A scrubber's squeegee swings 5 degrees each way about an upright pivot, and two springs bring it back to the middle. This lug stands on the swinging plate and is what the springs push on, one from each side.

The lug is 168 mm behind the pivot, on the centreline. An M6 rod runs crosswise, 18 mm above the plate, and doesn't swing. The springs sit round it: 13 mm outside, 9 mm inside, 2.9 N/mm, each pressing with 67 N in the middle. Another plate lies just above, with an opening 52 mm crosswise and 42 mm fore and aft for the lug to move in. There are 35 mm of height in all. Dirty water reaches it. We need 300 a year.

At 5 degrees the lug moves 168 × sin 5° = 14.6 mm sideways. One spring gains what the other loses, so the net push is 2 × 2.9 × 14.6 = 85 N, 18 mm above the plate. A 6 mm thick lug with a 30 mm wide foot bends with only 85 × 18 / (30 × 6² / 6) = 8.5 MPa.

The hole has two limits. The lug also moves 0.6 mm fore and aft as it swings, and tilts against the rod, which together need about 0.9 mm round it. At 8.5 mm the hole gives the M6 rod 1.25 mm. It is also smaller than the springs' 9 mm inside, so their end coils rest on solid metal.

Above the foot it tapers to 20 mm and ends 28 mm up with rounded corners. It is laser cut from S235, welded to the plate by its straight edge and powder coated with it.

The model, in FreeCAD:

```python
"""Centring lug."""

import FreeCAD as App
import Part
from FreeCAD import Vector

WALL_T = 6
BAR_TOP = 56
MOUNT_T = 6
MOUNT_TOP = BAR_TOP + MOUNT_T
CENTRING_AT = (152, 80)


def both(points):
    """The points and their mirror images, in order round an outline."""
    return [*points, *((-p[0], *p[1:]) for p in reversed(points))]


height = CENTRING_AT[1] - MOUNT_TOP
hole = 8.5
thickness = WALL_T

points = [Vector(x, y, 0) for x, y in both([(15, 0), (10, height + 10)])]
lug = Part.Face(Part.makePolygon([*points, points[0]])).extrude(Vector(0, 0, thickness))

# Round the two upright edges at the top of the outline
corners = [e for e in lug.Edges
           if e.BoundBox.ZLength > thickness / 2 and e.CenterOfMass.y > height]
lug = lug.makeFillet(9, corners)

lug = lug.cut(Part.makeCylinder(hole / 2, thickness + 2, Vector(0, height, -1)))

result = lug
Part.show(result)
```
